- Palm half of a toy cat's right boxing glove, with a push button in the opposite half.
- Datum: the shoulder axis and the glove's flat seam; distances along the arm, heights toward the back of the hand.
- Arm: wrist 19.2 mm across, entering at 47 mm. It has a 9.1 mm hole on the palm side at 55 mm by which the glove can be held.
- Glove back: screw bosses 5.4 mm across at 55 and 93.8 mm, their tips at height -1.6, for 2.6 mm screws from the palm.
- Button: centred at 79 mm, round skirt 21.3 mm across. Its end rests at height 6.9 and must stop after 1.6 mm.
- Switch board: underside at height 1.3, switch at 79 mm, screw holes at 72 mm, 4.5 mm either side.
- Loads: 110 N on the button, 90 N pull on the glove. Often dropped.
- The thumb points to the toy's front. 60,000 a year.

The glove will be dropped often, so it is PP, moulded with a 1.7 mm wall. Cuff, fist and thumb are one shell that draws straight off the seam.

Two screw wells, 8.4 mm outside, sink the screw heads. The one at 55 mm passes through the arm's hole and holds the glove on. If it takes half of the 90 N, 5.3 mm from the cuff's wall, it sees 45 × 5.3 / 47 = 5 MPa.

The button's skirt must stop at height 6.9 - 1.6 = 5.3 mm. Two cross-shaped posts stand there, 10.5 mm either side of the button's centre, and carry a hard push down into the palm instead of into the switch. A 1 mm rib between them backs the board right under the switch, and two bosses hold the board by its screws. Posts, bosses and rib all rise above the seam into the other half, which the core allows because they taper upward.

CAD program (CadQuery, mm):

```python
"""Glove palm right."""

import math
import cadquery as cq

THIN = 1.7  # the glove's wall
DRAFT = 1.0  # bosses, ribs and deep pockets
FAR = 150  # past any piece
SCREW_D = 2.6
SMALL_D = 2.2
PILOT = 0.8  # pilot hole for each mm of screw
SMALL_BOSS_D = 4.6
WELL_D, WELL_BORE, WELL_FLOOR, WELL_SPIGOT = 8.4, 5.6, 1.6, 1.2  # the sunk seat of a screw's head
BUTTON_D = 21
BUTTON_OVER = 0.3
GLOVE_SKIRT, GLOVE_SWITCH = 12, 11
TACT_H = 5
TACT_TRAVEL = 1.3
BUTTON_STROKE = TACT_TRAVEL + BUTTON_OVER
PCB_T = 1.6
KEY_HOLES = [(-4.5, 7), (4.5, 7)]
ARM = [(-5, 6), (3, 6.2), (8, 7.7), (14.5, 10.5), (25, 11.7), (37.5, 10.8), (48, 9.6), (61, 9.1)]
CUFF = [(47.2, 0), (47.8, 13), (50, 15.6), (53.5, 16.1), (63, 12.4), (66, 11.8), (66, 0)]
FIST = [(59, -9, 9, -8, 8), (64, -15.5, 15.5, -14.5, 13.3), (68.5, -18.7, 18.7, -16.8, 16.2), (73, -20.2, 20.2, -16.6, 17.7), (77.5, -20.7, 20.7, -25.5, 18.4), (86, -20.5, 20.5, -29, 17.2), (93.5, -18.3, 18.3, -27, 13), (99, -13.8, 13.8, -21.5, 8), (102, -8.5, 8.5, -13.5, 4.8), (103.4, -2.4, 2.4, -2.7, 2.3)]
THUMB = [(60.5, -12.4, -5, -3.4, 3.4), (65, -20.5, -8, -8, 7), (70, -26.8, -10, -12.4, 7.5), (75, -29.3, -11, -15.6, 5.6), (79.5, -28.8, -11.5, -16.2, 4), (82.5, -26.5, -13, -13.3, 3.2), (84, -23.5, -15.5, -6.5, 2.8)]
GLOVE_BUTTON = (79, 18.9)
GLOVE_SCREWS = [(55, -3.2), (93.8, -3.2)]
GLOVE_BUTTON_PLACE = cq.Location((GLOVE_BUTTON[0], 0, GLOVE_BUTTON[1]), (0, 0, 1), 90)
GLOVE_BOARD_PLACE = GLOVE_BUTTON_PLACE * cq.Location((0, 0, -GLOVE_SWITCH - TACT_H - PCB_T))
GLOVE_SEATS = [cq.Location((x, 0, z), (1, 0, 0), 180) for x, z in GLOVE_SCREWS]
GLOVE_BOARD_SEATS = [GLOVE_BOARD_PLACE * cq.Location((x, y, PCB_T)) for x, y in KEY_HOLES]


def half_section(x, y0, y1, z0, z1, n, lean):
    """Half an oval across X, y0 to y1 wide at z0 and reaching z1. n: 2 is an ellipse, more is fuller. Its sides lean in by lean, the draft."""
    y, half, high = (y0 + y1) / 2, (y1 - y0) / 2, z1 - z0
    lean = min(lean * abs(high), 0.6 * half)
    turns = [k * math.pi / 400 for k in range(401)]
    rise = [abs(math.sin(t)) ** (2 / n) if 0 < k < 400 else 0 for k, t in enumerate(turns)]
    fine = [(y + (half - lean * r) * math.copysign(abs(math.cos(t)) ** (2 / n), math.cos(t)), z0 + high * r) for t, r in zip(turns, rise)]
    run = [0]
    for a, b in zip(fine, fine[1:]):
        run.append(run[-1] + math.dist(a, b))
    points, i = [fine[0]], 0
    for k in range(1, 12):
        s = run[-1] * k / 12
        while run[i + 1] <= s:
            i += 1
        t = (s - run[i]) / (run[i + 1] - run[i])
        points.append([a + (b - a) * t for a, b in zip(fine[i], fine[i + 1])])
    points.append(fine[-1])
    ways = [cq.Vector(0, -lean, way * high).normalized() * (run[-1] / 12) for way in (1, -1)]
    return cq.Edge.makeSpline([cq.Vector(x, *p) for p in points], tangents=ways, parameters=list(range(13)), scale=False)


def even_rows(rows, wall, count):
    """Rows at even steps on smooth curves through the given ones, moved inward by wall, each with the steepness of its sides."""
    steps = [math.hypot(b[0] - a[0], max(abs(v - u) for u, v in zip(a[1:], b[1:]))) for a, b in zip(rows, rows[1:])]
    rates = [[(v - u) / h for u, v in zip(a, b)] for a, b, h in zip(rows, rows[1:], steps)]
    slopes = [rates[0], *([2 * p * q / (p + q) if p * q > 0 else 0 for p, q in zip(a, b)] for a, b in zip(rates, rates[1:])), rates[-1]]
    fine = []
    for i in range(count):
        s, k = i * sum(steps) / (count - 1), 0
        while k < len(steps) - 1 and s > steps[k]:
            s, k = s - steps[k], k + 1
        t, h = s / steps[k], steps[k]
        fine.append([(1 + 2 * t) * (1 - t) ** 2 * a + t * (1 - t) ** 2 * h * p + t * t * (3 - 2 * t) * b + t * t * (t - 1) * h * q for a, b, p, q in zip(rows[k], rows[k + 1], slopes[k], slopes[k + 1])])
    outward = (-1, 1, -1, 1)
    for k, row in enumerate(fine):
        a, b = fine[max(k - 1, 0)], fine[min(k + 1, count - 1)]
        dx, grow = b[0] - a[0], [(v - u) * way for u, v, way in zip(a[1:], b[1:], outward)]
        shift = wall * math.sin(math.atan2(sum(grow) / 4, dx))
        sides = [v - way * (wall * math.hypot(dx, g) - shift * g) / dx for v, g, way in zip(row[1:], grow, outward)]
        yield row[0] + shift, *sides, min(math.hypot(1, max(map(abs, grow[:2])) / dx), 4)


def hull(rows, wall=0.0, n=2.0, past=0.0, count=20):
    """The drafted lower half of a smooth solid along X through rows (x, y0, y1, z0, z1), or with wall the room inside it.
    It reaches past z = 0 by past."""
    wires = []
    for x, y0, y1, z0, _, steep in even_rows(rows, wall, count):
        lean = math.tan(math.radians(1.5)) * steep
        base = cq.Edge.makeLine(cq.Vector(x, y0, past), cq.Vector(x, y1, past))
        wires.append(cq.Wire.assembleEdges([half_section(x, y0, y1, past, z0, n, lean), base]))
    return cq.Solid.makeLoft(wires)


def slab(z0):
    return cq.Workplane("XY", origin=(0, 0, z0)).rect(2 * FAR, 2 * FAR).extrude(2 * FAR)


def bar(w, h, z0, z1, draft=DRAFT):
    """A rib along z that is w x h at z0 and widens by draft toward z1."""
    more = 2 * abs(z1 - z0) * math.tan(math.radians(draft))
    return (
        cq.Workplane("XY", origin=(0, 0, z0))
        .rect(w, h)
        .workplane(offset=z1 - z0)
        .rect(w + more, h + more)
        .loft(ruled=True)
        .val()
    )


def turned(points):
    """A body turned about z from its outline (radius, z)."""
    return cq.Workplane("XZ").polyline(points).close().revolve(360, (0, 0, 0), (0, 1, 0)).val()


def boss(seat, long):
    """A boss whose tip lies under the board, cored right through, with a lead-in."""
    d, hole, gap = SMALL_BOSS_D, PILOT * SMALL_D / 2, PCB_T
    grow = long * math.tan(math.radians(DRAFT))
    return turned([(hole + 0.3, -gap), (d / 2, -gap), (d / 2 + grow, -gap - long), (hole - 0.7 * grow, -gap - long), (hole, -gap - 0.3)]).moved(seat)


def well(seat, long):
    """The tube in which a screw's head sinks; its spigot centres the boss."""
    low = -WELL_FLOOR - WELL_SPIGOT
    r, grow = WELL_D / 2, (long - low) * math.tan(math.radians(DRAFT))
    return cq.Solid.makeCone(r, r + grow, long - low, cq.Vector(0, 0, low), cq.Vector(0, 0, 1)).moved(seat)


def well_bore(seat, long):
    r, hole, slope = WELL_BORE / 2, SCREW_D / 2 + 0.15, math.tan(math.radians(DRAFT))
    low = -WELL_FLOOR - WELL_SPIGOT - 0.1
    under = [(hole, -WELL_FLOOR), (r, -WELL_FLOOR), (r + 0.25, low), (0, low)]
    return turned([(0, long), (r + long * slope, long), (r, 0), (hole, 0), *under]).moved(seat)


def glove_body(inset=0.0, past=0.0):
    """The palm of the left glove: cuff, fist and thumb."""
    points = [*CUFF[:-1], *[(x, -r) for x, r in CUFF[-2:0:-1]]]
    outline = cq.Wire.makePolygon([cq.Vector(x, y, 0) for x, y in points], close=True)
    outline = outline.fillet2D(3, [v for v in outline.Vertices() if CUFF[0][0] < v.X < CUFF[4][0]])
    if inset:
        outline = outline.offset2D(-inset, "intersection")[0]
    half = cq.Sketch().face(outline).push([(0, -FAR)]).rect(2 * FAR, 2 * FAR, mode="i").reset()
    return (
        cq.Workplane("XY")
        .placeSketch(half)
        .revolve(360, (0, 0, 0), (1, 0, 0))
        .cut(slab(past))
        .union(hull(FIST, inset, 2.6, past))
        .union(hull(THUMB, inset, 2.7, past, count=14))
    )


def glove_inside():
    return glove_body(THIN / 2).union(slab(0))


def wrist_hole():
    return cq.Workplane("YZ", origin=(CUFF[0][0] - 1, 0, 0)).circle(ARM[-2][1] + 0.25).extrude(4.5)


def make_glove_palm_left():
    parts = [well(seat, 30) for seat in GLOVE_SEATS]
    parts += [boss(seat, 32) for seat in GLOVE_BOARD_SEATS]
    parts.append(bar(BUTTON_D, 1, 0, -32, 0.6).moved(GLOVE_BOARD_PLACE))  # a rib backs the switch, and the button's skirt lands on the posts at its ends
    for s in (1, -1):
        for w, h in ((4, 1.2), (1, 6)):
            post = bar(w, h, -GLOVE_SKIRT - BUTTON_STROKE, -50, 0.5)
            parts.append(post.moved(GLOVE_BUTTON_PLACE * cq.Location((s * BUTTON_D / 2, 0, 0))))
    palm = cq.Workplane("XY")
    for part in parts:
        palm = palm.union(part)
    palm = palm.intersect(glove_inside())
    palm = palm.union(glove_body().cut(glove_body(THIN, 1)))
    for seat in GLOVE_SEATS:
        palm = palm.cut(well_bore(seat, 30))
    return palm.cut(wrist_hole())


result = make_glove_palm_left().mirror("XZ")
```
